Single-use tube for 2 ml of sample, frozen to -196 °C. Heights are from its standing plane.

- Cap: right-hand round thread 11.7 x 1 mm, two starts, 0.35 mm deep, from 41.1 to 45.4 mm; crests 11.0 mm. Skirt edge at 39.5 mm, 11.9 mm inside.
- Cap's PP plug: 9.4 across from 45.4 to 46.1 mm, to press 0.1 mm in the bore. Below it a cone enters to 43.1 mm.
- Cap's soft seal: face at 46.1 mm, to be dented 0.2 mm, or 0.3 at most.
- PP code disc, moulded underneath: 5.5 mm across, 0.8 thick, face at 0.4 mm.
- Locking rack: eight radial ribs, 45° apart, 1.5 mm wide, 2 mm high, from 4 mm off the axis outward. Torque 200 N mm.
- Existing racks take bodies of 12.4 mm.
- 95 kPa inside; freezing adds 9% to the sample.
- Must empty fully; electron-beam sterilised.
- 1,620,000 a year.

The tube is medical PP, so that it shrinks with the cap's plug and bonds to the disc. It is injection moulded as the first of two shots.

- **Bore:** 9.3 mm at the mouth, drafted 0.5°, with a round bottom so it empties. It leaves 2.46 ml under the cap, room for 2.18 ml of ice.
- **Body:** 1.5 mm wall, 12.4 mm across the band under the cap.
- **Neck:** the thread leaves 0.86 mm of wall. Above it a plain spigot, 10.8 to 10.5 mm, passes the cap's 11.0 mm crests, and the grooves run out 1.2 mm below the rim.
- **Rim:** at 46.3 mm, so it dents the seal by 0.2 mm. Both edges are rounded, leaving a land 0.3 mm wide.
- **Shoulder:** at 39.4 mm, 0.1 mm below the skirt, which stops a forced cap at 0.3 mm.
- **Foot:** eight fins with chamfered ends drop between the rack's ribs. A guard ring round the disc is set back 0.2 mm, so gate marks on it clear the bench.

The part in OpenSCAD (millimetres):

```openscad
// Tube.

$fn = 96;

DRAFT = 1;
CORE_DRAFT = 0.5;
LEAD_IN = 0.5;
VIAL_H = 48.5;
TUBE_D = 12.4;
COLLAR_H = 3;  // the band under the cap
TUBE_WALL = 1.5;
BORE_D = 9.3;  // at the mouth; 2.46 ml under the cap, room for 2 ml to freeze
BOWL_Z = 6.8;  // centre of the round bottom
THREAD_D = 11.7;
SHOULDER_R = 0.2;
// Spigot: plain above the thread and under its root, so the grooves run out clear of the rim
SPIGOT_D = 10.8;
SPIGOT_TIP_D = 10.5;
SPIGOT_H = 1.2;
LIP_R = 0.15;  // both edges of the sealing rim
// Star foot for a locking rack, by its radii, and its lead-in
FINS = 8;
FIN_T = 1.1;
FIN_FROM = 3.2;
FIN_TO = 5.7;
FIN_EDGE = 0.3;
// Guard ring round the code disc, set back so that its gate marks clear the bench
RING_D = 7.6;
RING_UP = 0.2;
// Code disc: takes a 3 x 3 Data Matrix
DISC_D = 5.5;
DISC_T = 0.8;
DISC_RECESS = 0.4;
CAP_H = 9;
ROOF_T = 1.2;
SEAL_T = 1.2;
SQUEEZE = 0.2;  // the tube's rim sinks 17% into the ring, of 50 Shore A
SKIRT_GAP = 0.1;  // the seal bears first; forced on, the skirt lands at 25% of squeeze
SLOPE = tan(CORE_DRAFT);
CAP_Z = VIAL_H - CAP_H;
ROOF_Z = CAP_H - ROOF_T;
SEAL_Z = ROOF_Z - SEAL_T;
TUBE_H = CAP_Z + SEAL_Z + SQUEEZE;
SHOULDER_Z = CAP_Z - SKIRT_GAP;
SPIGOT_Z = TUBE_H - SPIGOT_H;
eps = 0.01;

// The tube's drafted bore at height z.
function bore_r(z) = BORE_D / 2 - (TUBE_H - z) * SLOPE;

bowl_r = bore_r(BOWL_Z);
collar_z = SHOULDER_Z - COLLAR_H;

// Quarter circle of the round bottom, from the axis outward.
function bowl(r) = [for (a = [-90 : 3.75 : 0]) [r * cos(a), BOWL_Z + r * sin(a)]];

// Arc of radius r that rounds corner b between a and c.
function rounded(a, b, c, r, steps = 12) =
    let (
        u = (a - b) / norm(a - b),
        v = (c - b) / norm(c - b),
        half = acos(u * v) / 2,
        sweep = 180 - 2 * half,
        centre = b + (u + v) / norm(u + v) * r / sin(half),
        from = b + u * r / tan(half) - centre,
        to = b + v * r / tan(half) - centre
    )
    [for (i = [0 : steps])
        centre + (from * sin(sweep * (1 - i / steps)) + to * sin(sweep * i / steps)) / sin(sweep)];

// Length and width of a fin at height z, narrowing downward.
function fin_size(z) =
    [FIN_TO - FIN_FROM, FIN_T] - 2 * (BOWL_Z - z) * tan(DRAFT) * [1, 1];

module frustum(bottom, top, h) {
    linear_extrude(height = h, scale = [top.x / bottom.x, top.y / bottom.y])
        square(bottom, center = true);
}

module fin() {
    edge = fin_size(FIN_EDGE);
    translate([(FIN_FROM + FIN_TO) / 2, 0, 0])
        hull() {
            frustum(fin_size(0) - 2 * FIN_EDGE * [1, 1], edge, FIN_EDGE);
            translate([0, 0, FIN_EDGE])
                frustum(edge, fin_size(BOWL_Z), BOWL_Z - FIN_EDGE);
        }
}

// Round bottom, body, collar, threaded neck and spigot
module outside() {
    shoulder = [TUBE_D / 2, SHOULDER_Z];
    neck_top = [THREAD_D / 2, SPIGOT_Z - LEAD_IN];
    spigot = [SPIGOT_D / 2, SPIGOT_Z];
    rotate_extrude()
        polygon(concat(
            bowl(bowl_r + TUBE_WALL),
            [
                [bore_r(collar_z - LEAD_IN) + TUBE_WALL, collar_z - LEAD_IN],
                [TUBE_D / 2 - COLLAR_H * SLOPE, collar_z],
                shoulder
            ],
            rounded(shoulder, [THREAD_D / 2, SHOULDER_Z], neck_top, SHOULDER_R),
            [neck_top, spigot],
            rounded(spigot, [SPIGOT_TIP_D / 2, TUBE_H], [0, TUBE_H], LIP_R),
            [[0, TUBE_H]]
        ));
}

// Bore, round at the bottom so that it empties, and flared over the lip
module bore() {
    lip = rounded([bowl_r, BOWL_Z], [BORE_D / 2, TUBE_H], [SPIGOT_TIP_D / 2, TUBE_H], LIP_R);
    rotate_extrude()
        polygon(concat(
            bowl(bowl_r),
            lip,
            [[lip[len(lip) - 1].x, TUBE_H + eps], [0, TUBE_H + eps]]
        ));
}

module tube() {
    ring_h = BOWL_Z / 2 - RING_UP;
    difference() {
        union() {
            outside();
            // Guard ring and star foot
            translate([0, 0, RING_UP])
                cylinder(h = ring_h, r1 = RING_D / 2 - ring_h * tan(DRAFT), r2 = RING_D / 2);
            for (i = [0 : FINS - 1])
                rotate([0, 0, (i + 0.5) * 360 / FINS])
                    fin();
        }
        bore();
        // Seat of the code disc
        cylinder(h = DISC_RECESS + DISC_T, d = DISC_D);
    }
}

tube();
```
